This part carries a hand-pushed tomato slicer on a wet bench. We need 8,000 a year, each well under 2 kg. Datum: bench z = 0, base centre x = y = 0, rear +x; mm.

- Board: underside z = 74.5. M5 screws from below at (−103, ±37), (8, ±25), (126, ±37). When warm, it grows 0.7 lengthwise between the middle and end screws.
- Blade holder: feet at z = 72 on (−177.7, −62) and (71.7, 82), pulled together with 1.1 kN each. Shoulder screws from below, 8 × 12, enter the feet by 4. The near foot reaches 15 past its screw, the far one 6.5. It must not seat backwards.
- Bumpers: rest at z = 71, x = −121, y = ±26 to ±54.5.
- Side shield: M5 screws at x = −28.5 and −105.5, y = −68.2, z = 66.4, on faces leaning in 3°.
- Four rubber feet: bores 12.1, 20 deep, floors at z = 7.
- Bench stop: M6, rear end, z = 53.

The base must join many neighbours and stay light. A solid block of this outline would weigh about 3.7 kg, so it is a hollow A380 die casting with 3.5 mm walls, open below. The tray is 298 mm long and 151 mm wide at the rim, and narrows to a 111 mm deck that carries the bumpers.

The board rests on six raised pads, so only these, their slots and the holder's seats need milling. The middle pair has round holes and locates it. The outer four have slots with 3 mm between centres, which take up its growth.

Two lugs reach out to the holder's feet. They are 8 mm thick at the screws, so 1.1 kN bears at 1,100/(8 × 8) = 17 MPa. A rib beside the far lug stands 2.5 mm above the seat: the short foot misses it, and the long one lands on it if the holder is reversed.

The legs are 12.6 mm across at the tip, 0.5 mm more than the feet's bores, and are cored from below.

The part in FreeCAD (millimetres):

```python
"""Base."""

import FreeCAD as App
import Part
from FreeCAD import Vector
from math import cos, radians, tan


def at(x, y, z, angle=0):
    """A place, turned about its upright axis."""
    return App.Placement(Vector(x, y, z), App.Rotation(Vector(0, 0, 1), angle))


DRAFT, WALL = 2, 3.5  # die castings
CLEAR = {4: 4.5, 5: 5.5, 6: 6.6}  # clearance holes
CORE = {4: 3.3, 5: 4.2, 6: 5}  # tap drills
DOWN = App.Placement(Vector(0, 0, 0), App.Rotation(Vector(1, 0, 0), 180))
BLADE_ANGLE = 30
HOLDER = at(-53, 10, 0, BLADE_ANGLE)
SEAT_Z = 72
MOUNTS_X = (-144, 144)
SHOULDER_HOLE = 8.1
BASE_L, RIM_W, DECK_W, BASE_R = 298, 151, 111, 8
RIM_Z, SKIRT_Z, DECK_Z = 36, 38.5, 71
LEGS = [(x, y) for x in (-140, 140) for y in (-67, 67)]
LEG_D, LEG_Z = 12.6, 7
LEG_BORE, LEG_BORE_DEEP = 8.5, 43
CORNERS, LEG_BOSS = [(x, y) for x in (-148, 148) for y in (-75, 75)], 16  # the legs grow from bosses in the corners
NAME_X, NAME_Y = (42, 90), -73.5  # the plain pad on the near skirt
BUTTRESS_X = (-151, -143.5)
END_RIB_Y, END_RIB_W, END_RIB_X = 29, 7.5, 153
TABLE_Z = 53
TABLE_SEAT = App.Placement(
    Vector(BASE_L / 2 - (TABLE_Z - RIM_Z) * tan(radians(DRAFT)), 0, TABLE_Z),
    App.Rotation(Vector(0, 1, 0), 90 - DRAFT),
)
PADS = [(x, s * y) for x, y in ((-103, 37), (8, 25), (126, 37)) for s in (-1, 1)]
SLOTTED, LOCATING = PADS[:2] + PADS[4:], PADS[2:4]
PAD_D, PAD_SEAT_Z, PAD_SLOT = 17, 66, 3
LUGS = [tuple(HOLDER.multVec(Vector(x, 0, 0)))[:2] for x in MOUNTS_X]
LUG_R, LUG_NOSE, LUG_Z, LUG_TOP, LUG_SEAT_Z, LUG_PAD_D = 13, 5, 50, 69, 64, 16
KEY_SHAPE, KEY_Z = (9.5, 16, -3.5, 2.5, 2.5), 74.5  # a rib on the far lug: a holder put on backwards lands on it with its toe
GUSSET_X = (-160, -154)  # where the rim climbs to the near lug
RIBS_X, RIB_T, RIB_Z = (-75, -12, 28, 103), 4, 50
BOARD_Z = 74.5
SHEET_T = 1.5  # the side shield's thickness
LARGE_AT, LARGE_W, LARGE_TOP, LARGE_LEAN, LARGE_R = (-22, -70, 60), 90, 170.5, 3, 7
LARGE_BEND = 90 - LARGE_LEAN
LARGE_BOSS_W = 16
LARGE_THREAD = 10
LARGE_H = (LARGE_TOP - LARGE_AT[2]) / cos(radians(LARGE_LEAN)) - (LARGE_R + SHEET_T) * tan(radians(LARGE_BEND / 2))
LARGE = (
    App.Placement(Vector(*LARGE_AT), App.Rotation(Vector(1, 0, 0), 90 - LARGE_LEAN))
    * App.Placement(Vector(0, 0, 0), App.Rotation(Vector(0, 1, 0), 180))
    * at(0, LARGE_H, 0)
)
LARGE_HOLES = [(x, 6.5 - LARGE_H) for x in (6.5, LARGE_W - 6.5)]
LARGE_SEATS = [LARGE * at(x, y, SHEET_T) * DOWN for x, y in LARGE_HOLES]


def outline(corners, z=0, inset=0):
    """A wire from the corners (x, y, radius) of a rectangle, drawn in all round by an inset."""
    k = 1 - cos(radians(45))
    inward = ((1, 1), (-1, 1), (-1, -1), (1, -1))
    turns = []
    for (x, y, r), (sx, sy) in zip(corners, inward):
        x, y, r = x + sx * inset, y + sy * inset, r - inset if r else 0
        along, up = Vector(x + sx * r, y, z), Vector(x, y + sy * r, z)
        start, end = (up, along) if sx == sy else (along, up)
        turns.append((r, start, Vector(x + sx * r * k, y + sy * r * k, z), end))
    edges = []
    for (r, start, middle, end), following in zip(turns, turns[1:] + turns[:1]):
        if r:
            edges.append(Part.Arc(start, middle, end).toShape())
        edges.append(Part.LineSegment(end, following[1]).toShape())
    return Part.Wire(edges)


def oblong(x0, x1, y0, y1, r=0):
    return [(x0, y0, r), (x1, y0, r), (x1, y1, r), (x0, y1, r)]


def round_top(solid, radius):
    """A solid with the edges of its top face rounded."""
    top = max(solid.Faces, key=lambda f: f.CenterOfMass.z)
    return solid.makeFillet(radius, top.Edges)


def drafted(place, shape, depth, angle=DRAFT, edge=0):
    """Corners, or a diameter, drawn out from a place with draft, and rounded at the far end."""
    inset = depth * tan(radians(angle))
    if isinstance(shape, list):
        solid = Part.makeLoft([outline(shape), outline(shape, depth, inset)], True, True)
    else:
        solid = Part.makeCone(shape / 2, shape / 2 - inset, depth)
    if edge:
        solid = round_top(solid, edge)
    solid.Placement = place
    return solid


def middle_of(edge):
    return edge.valueAt(edge.getParameterByLength(edge.Length / 2))


def seams(body, parts, above):
    """The edges that the last feature made, but for those on the floor."""
    old = [(e, e.BoundBox) for part in parts for e in part.Edges if not e.Degenerated]
    for _, box in old:
        box.enlarge(0.01)

    def is_new(edge):
        if edge.Degenerated:
            return False
        middle = middle_of(edge)
        if middle.z <= above + 0.1:
            return False
        point = Part.Vertex(middle)
        return all(point.distToShape(e)[0] > 0.001 for e, box in old if box.isInside(middle))

    return [e for e in body.Edges if is_new(e)]


def grown(body, shapes, radius):
    """A body with shapes joined to it, and their seams rounded."""
    joined = body.fuse(shapes).removeSplitter()
    return joined.makeFillet(radius, seams(joined, [body, *shapes], RIM_Z))


def carved(body, shapes, radius, above):
    """A body with shapes cut from it, and their seams rounded."""
    rest = body.cut(shapes).removeSplitter()
    return rest.makeFillet(radius, seams(rest, [body, *shapes], above))


def drill_depth(size, thread):
    return thread + 1.6 * (size - CORE[size])


def tapped(size, thread):
    """A blind thread down from z = 0, and the drilled hole under it."""
    core, depth = CORE[size] / 2, drill_depth(size, thread)
    points = [(0, 0.2), (0, -depth - core * tan(radians(20))), (core, -depth), (core, -thread), (size / 2, -thread), (size / 2, 0.2)]
    profile = Part.makePolygon([Vector(x, 0, z) for x, z in points + points[:1]])
    return Part.Face(profile).revolve(Vector(0, 0, 0), Vector(0, 0, 1), 360)


def tray(inset):
    """The base's skirt, from its rim up to the deck."""
    slope = (RIM_W - DECK_W) / 2 / (DECK_Z - SKIRT_Z)
    rows = [(RIM_Z, RIM_W + 0.2), (SKIRT_Z - inset / 4, RIM_W), (DECK_Z - inset, DECK_W + 1.5 * inset * slope)]
    sections = []
    for z, width in rows:
        x = BASE_L / 2 - inset - (z - RIM_Z) * tan(radians(DRAFT))
        y = width / 2 - inset
        sections.append(outline(oblong(-x, x, -y, y, BASE_R - inset), z))
    skirt = Part.makeLoft(sections, True, True)
    pad = drafted(at(0, 0, RIM_Z), oblong(NAME_X[0] + inset, NAME_X[1] - inset, NAME_Y + inset, -45, 4.5), DECK_Z - inset - RIM_Z, 3)
    body = skirt.fuse(pad).removeSplitter()
    edges = [e for e in seams(body, [skirt, pad], RIM_Z) if middle_of(e).z < DECK_Z - inset - 1]
    return round_top(body.makeFillet(2.5, edges), 2)


def lugs(inset, top):
    """The near lug reaches out from the front wall along the blades."""
    r, tip = LUG_R - inset, -LUG_R - LUG_NOSE + inset
    near = [(tip, -r, r - 0.5), (55, -r, 3), (55, r, 3), (tip, r, r - 0.5)]
    far = [(-r, -35, 3), (r, -35, 3), (r, r, r - 0.5), (-r, r, r - 0.5)]
    return [drafted(at(*LUGS[0], RIM_Z, BLADE_ANGLE), near, top - RIM_Z, 1.5, 1.5),
            drafted(at(*LUGS[1], RIM_Z), far, top - RIM_Z, 1.5, 1.5)]


def under_rim(size=300):
    """What lies under the base's rim, which climbs to the near lug."""
    points = [(-size, -size), (size, -size), (size, RIM_Z), (GUSSET_X[1], RIM_Z), (GUSSET_X[0], LUG_Z), (-size, LUG_Z)]
    profile = Part.makePolygon([Vector(x, -size, z) for x, z in points + points[:1]])
    return Part.Face(profile).extrude(Vector(0, 2 * size, 0))


def base_room():
    """The hollow under the base, with its ribs and bosses."""
    def hanging(shape, z, angle):
        return drafted(at(0, 0, DECK_Z) * DOWN, [(x, -y, r) for x, y, r in reversed(shape)], DECK_Z - z, angle)

    room = tray(WALL)
    ribs = [*[hanging(oblong(x - RIB_T / 2, x + RIB_T / 2, -RIM_W / 2, RIM_W / 2), RIB_Z, DRAFT) for x in RIBS_X],
            *[hanging(oblong(x - 9.5, x + 9.5, y - 8, y + 8, 7), PAD_SEAT_Z, 5) for x, y in PADS]]
    room = carved(room, ribs, 1, RIB_Z)
    room = room.fuse(lugs(WALL, LUG_SEAT_Z)).removeSplitter()
    bosses = [*[hanging(oblong(x - LEG_BOSS, x + LEG_BOSS, y - LEG_BOSS, y + LEG_BOSS, 8), RIM_Z - 1, DRAFT) for x, y in CORNERS],
              hanging(oblong(BASE_L / 2 - 9, BASE_L / 2 + 5, -7, 7, 3), TABLE_Z - 7, DRAFT)]
    room = carved(room, bosses, 0.6, RIM_Z)
    return room.fuse([
        *[drafted(at(seat.Base.x, seat.Base.y, RIM_Z), oblong(-5, 5, 6, 16, 2), DECK_Z - 1.5 - RIM_Z, DRAFT, 0.7) for seat in LARGE_SEATS],
        *[drafted(at(x, y, PAD_SEAT_Z), CLEAR[5] - 0.5, 7) for x, y in PADS],
        *[drafted(at(x, y, LUG_SEAT_Z), SHOULDER_HOLE - 0.6, 6.5) for x, y in LUGS],
    ]).removeSplitter()


def slot(x, y, z, length, width, height):
    """An upright slot along x, with round ends."""
    r, half = width / 2, (length - width) / 2
    a, b = Vector(x - half, y - r, z), Vector(x + half, y - r, z)
    c, d = Vector(x + half, y + r, z), Vector(x - half, y + r, z)
    wire = Part.Wire([
        Part.LineSegment(a, b).toShape(),
        Part.Arc(b, Vector(x + half + r, y, z), c).toShape(),
        Part.LineSegment(c, d).toShape(),
        Part.Arc(d, Vector(x - half - r, y, z), a).toShape(),
    ])
    return Part.Face(wire).extrude(Vector(0, 0, height))


rim, rise = at(0, 0, RIM_Z), DECK_Z - RIM_Z
base = tray(0)
for seat in LARGE_SEATS:
    x, y, z = seat.Base
    face = y - (z - RIM_Z) * tan(radians(LARGE_LEAN))
    base = grown(base, [drafted(rim, oblong(x - LARGE_BOSS_W / 2, x + LARGE_BOSS_W / 2, face, -48, 3.5), rise + 1.5, LARGE_LEAN, 1)], 0.8)
for y in (-END_RIB_Y, END_RIB_Y):
    base = grown(base, [drafted(rim, oblong(END_RIB_X - 12, END_RIB_X, y - END_RIB_W / 2, y + END_RIB_W / 2, 3), rise - 3, 1.5, 1.5)], 1)
base = grown(base, [drafted(rim, oblong(*BUTTRESS_X, -RIM_W / 2 - 1, -40, 3), rise + 0.5, 1, 1.5)], 1)
for lug in lugs(0, LUG_TOP):
    base = grown(base, [lug], 1)
base = grown(base, [
    *[drafted(at(x, y, LUG_TOP - 1), LUG_PAD_D, SEAT_Z - LUG_TOP + 1, 5) for x, y in LUGS],
    *[drafted(at(x, y, DECK_Z - 1), PAD_D, BOARD_Z - DECK_Z + 1, 10) for x, y in PADS],
], 1)
base = grown(base, [drafted(at(*LUGS[1], RIM_Z), oblong(*KEY_SHAPE), KEY_Z - RIM_Z, 1.5, 1)], 0.6)
base = base.cut(base_room()).cut(under_rim()).removeSplitter()
base = base.fuse([drafted(at(x, y, LEG_Z), LEG_D, RIM_Z - LEG_Z, -1.2) for x, y in LEGS]).removeSplitter()
leg_room = tray(WALL).fuse(under_rim()).removeSplitter()
for x, y in LEGS:
    bore = drafted(at(x, y, LEG_Z), LEG_BORE, LEG_BORE_DEEP, 1.5)
    base = base.cut(bore.common(leg_room))

hole_z = LUG_SEAT_Z - 1
hole_h = BOARD_Z - hole_z
base = base.cut([
    *[Part.makeCylinder(SHOULDER_HOLE / 2, hole_h, Vector(x, y, hole_z)) for x, y in LUGS],
    *[Part.makeCylinder(CLEAR[5] / 2, hole_h, Vector(x, y, hole_z)) for x, y in LOCATING],
    *[slot(x, y, hole_z, PAD_SLOT + CLEAR[5], CLEAR[5], hole_h) for x, y in SLOTTED],  # slots let the board grow when it is warm
])
threads = []
for size, thread, seat in [(5, LARGE_THREAD, seat) for seat in LARGE_SEATS] + [(6, 12, TABLE_SEAT)]:
    hole = tapped(size, thread)
    hole.Placement = seat
    threads.append(hole)
base = base.cut(threads)

result = base
Part.show(result)
```
